Guide the upper journal of a vertical lifting screw in its bearing block. The journal is 30.015 mm across and turns at 27 rpm, a few minutes at a time. The block has a web 14 mm thick with a bore of 34 mm, and a thrust bearing lies against each face of the web, so nothing may stand proud of it. The thrust bearings take all the lengthwise load, and the screw's nut floats, so there is no steady side force. Grease comes in through the block at mid-thickness of the web and has to reach the journal. The cellar is damp, and the grease is renewed only now and then. 120 a year.

With 2 mm of radial room, only a plain bush fits. At 27 rpm the journal slides at 0.04 m/s, which greased phosphor bronze bears easily.

I turn it to 34.07 outside, a press fit of 0.07 in the web. Pressing closes the bore by about as much, so I bore it over size at 30.175. That leaves 0.09 mm of running clearance without reaming in place. At 13.6 long it sits 0.2 below each face of the web, clear of the thrust bearings.

A groove 3 wide and 0.6 deep runs round the outside at mid-length and another round the bore, joined by a 2.5 mm hole. So the bush can be pressed in at any angle and the grease still gets through. The edges are broken by 0.4 to start the press.

CAD program (build123d, mm):

```python
"""Screw bush."""

from build123d import *

THRUST = (30, 52, 16)
WEB_T = 14
SCREW_BUSH_D = 34
GREASE_GROOVE, GREASE_HOLE_D = (3, 0.6), 2.5           # round a bush, inside and outside; a hole joins the two
RUN = 0.06
BUSH_FIT = 0.07
SEAT_FIT = 0.015
BUSH_OVER = 0.1                                        # a bush is bored so much over size; pressing it in takes back 0.07, and 0.09 of clearance stays
UP = (Align.CENTER, Align.CENTER, Align.MIN)
X, Y, Z = Vector(1, 0, 0), Vector(0, 1, 0), Vector(0, 0, 1)


def at(origin, z_dir=Z, x_dir=None):
    """The place that puts a piece's origin there, with its z (and x) along those directions."""
    x_dir = x_dir or (Y if abs(Vector(z_dir).X) > 0.9 else X)
    return Plane(origin, x_dir, z_dir).location


def half_section(points):
    """A closed outline of (radius, z), to be revolved about z."""
    with BuildSketch(Plane.XZ) as sketch:
        Polygon(*points, align=None)
    return sketch.sketch


def ring_points(bore, outside, height, edge=0.5):
    """Half section of a plain ring with broken edges."""
    a, b = bore / 2, outside / 2
    return [(a + edge, 0), (b - edge, 0), (b, edge), (b, height - edge), (b - edge, height), (a + edge, height), (a, height - edge), (a, edge)]


SCREW_BUSH_L = WEB_T - 0.4
SCREW_BUSH = ring_points(THRUST[0] + SEAT_FIT + RUN + BUSH_OVER, SCREW_BUSH_D + BUSH_FIT, SCREW_BUSH_L, 0.4)
points = SCREW_BUSH
groove_z = SCREW_BUSH_L / 2

width, depth = GREASE_GROOVE
bore, outside = points[-1][0], points[-5][0]
with BuildPart() as part:
    revolve(half_section(points), Axis.Z)
    with BuildSketch(Plane.XZ):
        with Locations((bore, groove_z), (outside, groove_z)):
            Rectangle(2 * depth, width)
    revolve(axis=Axis.Z, mode=Mode.SUBTRACT)
    with Locations(at((0, 0, groove_z), X)):
        Cylinder(GREASE_HOLE_D / 2, outside, align=UP, mode=Mode.SUBTRACT)

result = part.part
```
